The tops of two coupler side plates, 342.6 mm apart inside, have to be tied together so that they stay parallel. Take the axis of the 70 mm pin that hangs in their hooks as datum: the plates' flat top edges lie 55 mm above it and run from 35 to 173 mm behind it. The pin drops into the hooks from above and spans the whole width, so its way must stay free. Turning the load puts up to 32 kN of side force on the pin. The coupler works outdoors on an excavator, and twenty are built a year.

A flat rectangle does this: 342.6 × 110 mm, laid level with the top edges and welded to both side plates. Its front edge lies 41 mm behind the pin's axis, which leaves 6 mm to the pin as it drops in. The 110 mm width stays within the length of the top edges.

The thickness comes from the side force. The plate's middle is 42 mm above the pin, so 32 kN makes 1.35 kNm. If one end had to take all of it, the stress would be 1.35 kNm / (110 × 25.4² / 6) = 114 MPa, comfortable for S355 at a welded end. So I use 25.4 mm stock, cut by plasma, with 3 mm corner radii and broken edges, and paint it with the coupler.

CAD program (CadQuery, mm):

```python
"""Coupler bridge. x runs across, y forward and z up; the origin is the middle of the underside, 96 mm behind the pin's axis and 29.6 mm above it."""

import cadquery as cq

T25 = 25.4
T38 = 38.1
BASE_X = 250
SIDE_X = BASE_X - T38
CHEEK_X = SIDE_X - 2.5
CHEEK_IN = CHEEK_X - T38


result = (
    cq.Workplane("XY")
    .box(2 * CHEEK_IN, 110, T25, centered=(True, True, False))
    .edges("|Z")
    .fillet(3)
)
```
